A servo motor's shaft carries 3.82 N m at peak, 68 N along it and 196 N across it, 18 mm in front of the mounting face, at up to 5000 rpm. Stations count rearward from that face. The customer's end is 14 h6, from −30 to −6, with a 5 × 5 × 20 mm key and an M4 thread 15 mm deep. A lip seal runs on 15 mm near −1. A 15 mm bore bearing lies from 4.5 to 15.5 and locates the shaft both ways; a 10 mm bore one lies from 88.5 to 96.5. The rotor core, of 16 mm bore, covers 23 to 76. An encoder hub sits on a 1:10 cone, 8 mm wide at 104.5, ending at 110.5. An M3 screw holds it, and its 2 mm pin, centred 2 mm from the shaft's end and in line with the key, reaches to 2.5 mm from the axis. Yearly need: 100,000.

Stress is low: 196 N × 28 mm to the front bearing's middle, over 331 mm³, is 17 MPa. Medium-carbon C45 is enough, and it can be hardened where the seal rubs. The shaft is turned from bar, and the fits are ground.

Diameters rise from both ends to a collar, so every part goes on from its own side. The journals are 15.005 and 10.004 mm, slightly tight in their bearings. The collar, 19 mm across, backs the front bearing, and a circlip groove of 14.3 mm in front of it completes the location both ways. The same collar stops the rotor core, whose seat has a straight knurl, 16.06 mm over its crests, for a press fit. The program draws it plain, but it must be knurled: a smooth seat of that size would stretch the core past its yield.

The keyway is 4.97 mm wide and 3 mm deep, so the key stays in when tapped home. At the rear a 2.2 mm slot, open at the end, lets the hub's pin slide in. Its floor is 2.3 mm from the axis, clear of the pin and 0.8 mm outside the M3 thread.

The part in CadQuery (millimetres):

```python
"""Shaft."""

import cadquery as cq

LEAD_IN = 0.4
FRONT_BEARING, FRONT_BEARING_AT = (15, 21.4, 35, 11), 4.5  # 6202, sealed, clearance C3: bore, inner ring, outside, width
SHOULDER_AT = FRONT_BEARING_AT + FRONT_BEARING[3]
CLIP_GROOVE_D = 14.3
CLIP_GROOVE_W = 1.1
PLIES = 106
PLY = 0.5
STACK_AT, STACK_L = 23, PLIES * PLY
SHAFT_D, SHAFT_OUT, SHAFT_USE = 13.995, 30, 24
KEY_W, KEY_L, KEYWAY_W, KEYWAY_FLOOR = 5, 20, 4.97, SHAFT_D / 2 - 3  # the keyway is at the tight limit of N9
TIP_THREAD, TIP_DRILLED = (4, 15), (3.3, 18)
JOURNAL_D, COLLAR_D, KNURL_D, NECK_D, REAR_JOURNAL_D, STUB_D = 15.005, 19, 16.06, 14, 10.004, 8  # both journals are in the middle of k5; the straight knurl is drawn plain
KNURL_END, CONE_AT, SHAFT_END, CONE_TAPER = STACK_AT + STACK_L + 1.5, 104.5, 110.5, 1 / 10  # the encoder's hub sits on a cone
STUB_SLOT_W, STUB_SLOT_L, STUB_SLOT_FLOOR = 2.2, 3.6, 2.3  # for the hub's pin, in line with the keyway
STUB_THREAD, STUB_DRILLED = (3, 8), (2.5, 10)
REAR_BEARING, REAR_BEARING_AT = (10, 15.1, 26, 8), 88.5  # 6000, sealed, clearance C3


def half_section(points):
    """A profile of (radius, z) to revolve about Z."""
    return cq.Workplane("XZ").polyline(points).close()


def step_up(small, large, z, way, chamfer=LEAD_IN):
    """A shoulder of the shaft with a chamfer on its outer edge; way is the direction in which it grows."""
    return [(small / 2, z), (large / 2 - chamfer, z), (large / 2, z + way * chamfer)]


def cone_r(station):
    return (STUB_D - (station - CONE_AT) * CONE_TAPER) / 2


SHAFT_NOSE = [(SHAFT_D / 2 - 0.5, -SHAFT_OUT), (SHAFT_D / 2, 0.5 - SHAFT_OUT), (SHAFT_D / 2, SHAFT_USE - SHAFT_OUT), (JOURNAL_D / 2, SHAFT_USE - SHAFT_OUT + 1.2), *step_up(JOURNAL_D, COLLAR_D, SHOULDER_AT, 1)]
STUB_AT = REAR_BEARING_AT + REAR_BEARING[3] + 1
SHAFT_TAIL = [(cone_r(SHAFT_END) - LEAD_IN, SHAFT_END), *[(cone_r(z), z) for z in (SHAFT_END - LEAD_IN, CONE_AT)], *step_up(STUB_D, REAR_JOURNAL_D, STUB_AT, -1), *step_up(REAR_JOURNAL_D, NECK_D, REAR_BEARING_AT, -1),
              (NECK_D / 2, KNURL_END + 2), (KNURL_D / 2, KNURL_END), (KNURL_D / 2, STACK_AT), (COLLAR_D / 2, STACK_AT)]


def key_outline(y, width=KEY_W):
    """Square at the shaft's tip and round at its inner end."""
    straight = KEY_L - KEY_W / 2
    return (
        cq.Workplane(cq.Plane((0, y, -SHAFT_OUT), (0, 0, 1), (0, 1, 0)))
        .moveTo(0, -width / 2)
        .lineTo(straight, -width / 2)
        .threePointArc((straight + width / 2, 0), (straight, width / 2))
        .lineTo(0, width / 2)
        .close()
    )


shaft = half_section([(0, -SHAFT_OUT), *SHAFT_NOSE, *SHAFT_TAIL[::-1], (0, SHAFT_END)]).revolve(360, (0, 0, 0), (0, 1, 0))

clip_groove = (
    cq.Workplane("XZ")
    .moveTo(CLIP_GROOVE_D / 2 + 0.5, FRONT_BEARING_AT - CLIP_GROOVE_W / 2)
    .rect(1, CLIP_GROOVE_W)
    .revolve(360, (0, 0, 0), (0, 1, 0))
)
keyway = key_outline(KEYWAY_FLOOR, KEYWAY_W).extrude(KEY_W)
stub_slot = (
    cq.Workplane(cq.Plane((0, STUB_SLOT_FLOOR, SHAFT_END), (0, 0, 1), (0, 1, 0)))
    .slot2D(2 * STUB_SLOT_L, STUB_SLOT_W)
    .extrude(STUB_D / 2)
)
shaft = shaft.cut(clip_groove).cut(keyway).cut(stub_slot)

for end, holes in (("<Z", (TIP_THREAD, TIP_DRILLED)), (">Z", (STUB_THREAD, STUB_DRILLED))):
    for d, depth in holes:
        shaft = shaft.faces(end).workplane(origin=(0, 0, 0)).hole(d, depth)

result = shaft
```
